This part closes the rear of a 40 mm square motor, holds the shaft's rear bearing and carries the encoder. From the shaft axis and the stator's rear face, it meets the stator (bore 20 mm, M2.5 tie screws at x ±16.7, y ±8.7, a 1.5 mm pin at x -18.3), a bearing 15 mm outside from 1.5 to 6.5 mm with 2.6 mm of spring behind it, and coil ends from 10.4 to 16.7 mm radius, 6.2 mm high. Their insulator has two lugs, 1.6 mm wide and 1.7 mm high, out to radius 18 on 75 and -75 degrees, and their board has an ear, 9.4 mm wide, out to x 17.7 at 4.4 to 5.4 mm. On a face at 10.5 mm sit the encoder (11 mm centring bore, M2 screws at y ±11.6 and at radius 15.5 on 135 and 315 degrees), its cover (M2.5 screws at x ±8.6, y ±16.5) and an M3 earth screw. A plug 8.4 mm wide passes at x 13.8 to 17.6, and a 6.5 mm cable leaves forward at x 26, clamped by M2 screws at x 20.3, y ±5. Bearing, spring and cable load it with 28, 25 and 60 N at 105 °C; 20,000 a year.

So many pockets, screw places and a cable outlet in one small piece suit die casting, and A380 also leads heat and earths the motor. Walls have 1 degree of draft, cores 2 degrees.

Casting is too coarse for the bearing, so 0.4 mm of stock is turned off. The spigot that enters the stator and the bearing seat both open toward the stator and can be cut in one chucking, which keeps them in line. The seat is 15.01 mm, so the outer ring can slide under its spring; a 1.4 mm lip holds the spring, and its 11 mm bore centres the encoder.

A 3 mm floor covers the coil ends. The plug's window ends 18 mm from the axis, which leaves 2 mm of sealing land on the stator. The cable runs through a side hood, where a 2.5 mm wall with a 9.5 mm hole holds its grommet.

The model, in build123d:

```python
"""Rear bracket."""

import math
from build123d import *

FRAME = 40
GROOVE_AT, GROOVE_R, LIP_R = 12, 4, 1  # corner grooves: wall from the axis, bottom, lips
FLOOR_R, FLOOR_L, FLOOR_RUN_OUT, FLOOR_TIP_R = 19.7, 3.2, 45, 2.5  # raised groove floor: radius, length on the rear bracket, angle and blend of its tip
FRONT_L = 12.5
STACK_L = 38
REAR_L = 10.5
Z_STACK = FRONT_L
Z_REAR = Z_STACK + STACK_L
LEAD_IN = 0.3
STOCK, CAST_DRAFT, CORE_DRAFT, CAST_R = 0.4, 1, 2, 0.8
ROOM_R = 16.9
REAR_FLOOR = 3
SPIGOT_H, SPIGOT_PLAY, SPIGOT_STOCK, UNDERCUT, UNDERCUT_W = 1.3, 0.04, 0.25, 0.3, 0.6
REAR_BORE = 11
TIE_FAR, TIE_NEAR, SCREW_FAR, SCREW_NEAR = 16.7, 8.7, 16.5, 8.6  # tie screws and cover screws beside the grooves
TIE_D = 2.5
TIE_HOLE = 2.8
TIE_SINK_D = 4.7
TIE_SINK = 2.7
PIN_D = 1.5
PIN_AT = 18.3
PIN_DRILLED = 3
HOOD_AT, HOOD_R, HOOD_FLARE = 26, 8, 12  # cable hood
POCKET_R, HOOD_WALL, GROMMET_HOLE = 5.7, 2.5, 9.5
WINDOW_FROM, WINDOW_TO, WINDOW_W, WINDOW_R = 13.8, 18, 10, 1.2  # for the power plug; it leaves a sealing land of 2 on the stack
EARTH_D = 3
EARTH_R = 12.5
EARTH_ANGLE = 55
BORE_D = 20
STAR_T = 1.7
OUTER_GUARD_R = 15.8
STAR_PEG_AT = 17.2
STAR_PEG_ANGLE = 75
STAR_LUG_R = 0.8
MOULD_DRAFT = 0.5
REAR_BEARING = (6, 15, 5, 8.9)
Z_BEARING = 52
WAVE_GAP = 2.6
FLOAT_PLAY = 0.01
BASE_SCREW_AT = 11.6
BASE_SCREW_D = 2
RING_SCREW_AT = 15.5
RING_SCREW_ANGLE = 135
RING_DRILLED = 4.6
DOWEL_SINK = 1
COVER_DRILLED = 8.6
GROMMET_LIP = 1.2
FERRULE_T = 0.5
CLAMP_BACK = 5.7
CLAMP_SPAN = 10
CLAMP_SCREW_D = 2
CLAMP_DRILLED = 7.2
LIP_POCKET = GROMMET_LIP + FERRULE_T  # depth under the cable clamp, for the grommet's lip and the flange of the cable's ferrule
UP = (Align.CENTER, Align.CENTER, Align.MIN)


def tan(degrees):
    return math.tan(math.radians(degrees))


def polar(radius, degrees):
    return radius * math.cos(math.radians(degrees)), radius * math.sin(math.radians(degrees))


QUARTERS = ((1, 1), (-1, 1), (-1, -1), (1, -1))
TIES = [(x * TIE_FAR, y * TIE_NEAR) for x, y in QUARTERS]
COVER_SCREWS = [(y * SCREW_NEAR, x * SCREW_FAR) for x, y in QUARTERS]
CLAMP_EARS = [(-CLAMP_BACK, side * CLAMP_SPAN / 2) for side in (1, -1)]
CLAMP_SCREWS = [(HOOD_AT + x, y) for x, y in CLAMP_EARS]
BASE_SCREWS = [(0, BASE_SCREW_AT), (0, -BASE_SCREW_AT)]
RING_SCREWS = [polar(RING_SCREW_AT, RING_SCREW_ANGLE + a) for a in (0, 180)]
PIN = (-PIN_AT, 0)
EARTH = polar(EARTH_R, EARTH_ANGLE)
HOOD = (HOOD_AT, 0)


def half_section(points, rounded=(), radius=CAST_R):
    """A section (r, z) to revolve, with the listed corners rounded."""
    with BuildSketch(Plane.XZ) as section:
        Polygon(*points, align=None)
        for k in rounded:
            fillet(section.vertices().sort_by_distance((*points[k], 0))[0], radius)
    return section.sketch


def hood_section(inset):
    with BuildSketch() as hood:
        x, y = polar(HOOD_R - inset, 90 - HOOD_FLARE)
        root = FRAME / 2 - inset - 1
        flared = y + (HOOD_AT + x - root) * tan(HOOD_FLARE)
        with BuildLine():
            flanks = Polyline((HOOD_AT + x, y), (root, flared), (root, -flared), (HOOD_AT + x, -y))
            ThreePointArc(flanks @ 1, (HOOD_AT + HOOD_R - inset, 0), flanks @ 0)
        make_face()
    return hood.sketch


def frame_section(hood=False):
    """The square with its four corner grooves."""
    with BuildSketch() as frame:
        Rectangle(FRAME, FRAME)
        with GridLocations(2 * GROOVE_AT + FRAME, 2 * GROOVE_AT + FRAME, 2, 2):
            RectangleRounded(FRAME, FRAME, GROOVE_R, mode=Mode.SUBTRACT)
        if hood:
            add(hood_section(0))
        fillet([v for v in frame.vertices() if math.isclose(max(abs(v.X), abs(v.Y)), FRAME / 2)], LIP_R)
    return frame.sketch


def drafted(section, start, length, angle):
    """A section drawn out from the height start; it narrows along length (negative: downward), or widens if the angle is negative."""
    with BuildPart() as prism:
        extrude(Pos(0, 0, start) * section, amount=length)
        draft(prism.faces().sort_by(Axis.Z)[1:-1], Plane.XY.offset(start), angle * math.copysign(1, length))
    return prism.part


def posts(places, radius, start, length, angle=MOULD_DRAFT):
    """Round posts or core pins from the height start, that narrow along length (negative: downward)."""
    narrow = radius - abs(length) * tan(angle)
    with BuildPart() as cones:
        with Locations(*[(x, y, start + length / 2) for x, y in places]):
            Cone(*(radius, narrow)[::1 if length > 0 else -1], abs(length))
    return cones.part


def lug_reliefs(face, way):
    """Cored room for the lugs of an end insulator, from a bracket's cast face (way: into the metal)."""
    depth = STOCK + STAR_T + LEAD_IN
    with BuildSketch() as reliefs:
        with Locations(*[Rot(0, 0, side * STAR_PEG_ANGLE) for side in (1, -1)]):
            SlotCenterPoint((ROOM_R - 1, 0), (STAR_PEG_AT - LEAD_IN, 0), 2 * (STAR_LUG_R + 2 * LEAD_IN))
    return [drafted(relief, face - way * STOCK, way * depth, CORE_DRAFT) for relief in reliefs.faces()]


def spigot_outline():
    """(r, height over the face) of a bracket's spigot, from its tip to its root, which is sunk under the face, and back to the face."""
    r = (BORE_D - SPIGOT_PLAY) / 2
    return [(r - LEAD_IN, SPIGOT_H), (r, SPIGOT_H - LEAD_IN), (r, -UNDERCUT), (r + UNDERCUT_W, -UNDERCUT), (OUTER_GUARD_R, 0)]


def spigot_cut(face, way):
    """Section of what the lathe takes off a bracket's face toward the stack."""
    return half_section([(r, face + way * h) for r, h in [(0, SPIGOT_H), *spigot_outline(), (FRAME, 0), (FRAME, SPIGOT_H + 1), (0, SPIGOT_H + 1)]])


REAR_SEAT_L = Z_BEARING + REAR_BEARING[2] + WAVE_GAP - Z_REAR


def window_section():
    with BuildSketch() as window:
        with Locations(((WINDOW_FROM + WINDOW_TO) / 2, 0)):
            RectangleRounded(WINDOW_TO - WINDOW_FROM, WINDOW_W, WINDOW_R)
    return window.sketch


def window():
    """The core for the power plug's window, which widens from the stack toward the encoder."""
    return drafted(window_section(), -STOCK, REAR_L + 2 * STOCK, -CORE_DRAFT)


HOOD_FLOOR = REAR_L - LIP_POCKET - HOOD_WALL


def rear_casting():
    top, tip, floor = REAR_L + STOCK, -SPIGOT_H - STOCK, REAR_L - REAR_FLOOR
    boss_r, seat_r, bore_r, lean = BORE_D / 2 + SPIGOT_STOCK, REAR_BEARING[1] / 2 - STOCK, REAR_BORE / 2 - STOCK, tan(CORE_DRAFT)
    with BuildPart() as casting:
        add(drafted(frame_section(hood=True), top, -top - STOCK, CAST_DRAFT))
        # Raised groove floor with its rounded run-out, and the bearing boss
        knee = REAR_L - FLOOR_L
        revolve(half_section([(0, tip), (boss_r, tip), (boss_r, 0), (FLOOR_R - knee * tan(FLOOR_RUN_OUT), 0), (FLOOR_R - (top - knee) * tan(CAST_DRAFT), knee), (FLOOR_R, top), (0, top)],
                             rounded=(4,), radius=FLOOR_TIP_R))
        # Room for the coil ends and the winding board
        revolve(half_section([(ROOM_R - tip * lean, tip), (ROOM_R - floor * lean, floor), (boss_r + floor * tan(CAST_DRAFT), floor), (boss_r + tip * tan(CAST_DRAFT), tip)],
                             rounded=(1, 2)), mode=Mode.SUBTRACT)
        add(lug_reliefs(0, 1), mode=Mode.SUBTRACT)
        # Cored bearing seat
        revolve(half_section([(0, tip), (seat_r, tip), (seat_r - (REAR_SEAT_L - STOCK - tip) * lean, REAR_SEAT_L - STOCK), (bore_r, REAR_SEAT_L - STOCK),
                              (bore_r - (top - REAR_SEAT_L) * lean, top), (0, top)], rounded=(2,)), mode=Mode.SUBTRACT)
        add(window(), mode=Mode.SUBTRACT)
        # The power cable's grommet sits in a wall between two pockets
        add(posts([HOOD], POCKET_R + (LIP_POCKET + STOCK) * lean, top, -LIP_POCKET - STOCK, CORE_DRAFT), mode=Mode.SUBTRACT)
        add(posts([HOOD], GROMMET_HOLE / 2, HOOD_FLOOR + HOOD_WALL, -HOOD_WALL, CORE_DRAFT), mode=Mode.SUBTRACT)
        add(posts([HOOD], POCKET_R + (HOOD_FLOOR + STOCK) * lean, -STOCK, HOOD_FLOOR + STOCK, CORE_DRAFT), mode=Mode.SUBTRACT)
    return casting.part


seat_r = (REAR_BEARING[1] + FLOAT_PLAY) / 2
with BuildPart() as bracket:
    add(rear_casting())
    revolve(spigot_cut(0, -1), mode=Mode.SUBTRACT)
    # Bearing seat, shaft passage and encoder face
    revolve(half_section([(0, -SPIGOT_H), (seat_r + LEAD_IN, -SPIGOT_H), (seat_r, LEAD_IN - SPIGOT_H), (seat_r, REAR_SEAT_L), (REAR_BORE / 2, REAR_SEAT_L),
                          (REAR_BORE / 2, REAR_L - LEAD_IN), (REAR_BORE / 2 + LEAD_IN, REAR_L), (FRAME, REAR_L), (FRAME, REAR_L + 1), (0, REAR_L + 1)]), mode=Mode.SUBTRACT)
    with Locations(Plane.XY.offset(REAR_L)):
        with Locations(*TIES):
            CounterBoreHole(TIE_HOLE / 2, TIE_SINK_D / 2, TIE_SINK)
        with Locations(*COVER_SCREWS):
            CounterBoreHole(TIE_D / 2, TIE_SINK_D / 2, DOWEL_SINK, COVER_DRILLED)
        with Locations(*CLAMP_SCREWS):
            Hole(CLAMP_SCREW_D / 2, CLAMP_DRILLED)
        with Locations(*BASE_SCREWS):
            Hole(BASE_SCREW_D / 2)
        with Locations(*RING_SCREWS):
            Hole(BASE_SCREW_D / 2, RING_DRILLED)
        with Locations(EARTH):
            Hole(EARTH_D / 2)
    with Locations(PIN):
        Cylinder(PIN_D / 2, PIN_DRILLED, align=UP, mode=Mode.SUBTRACT)

result = bracket.part
```
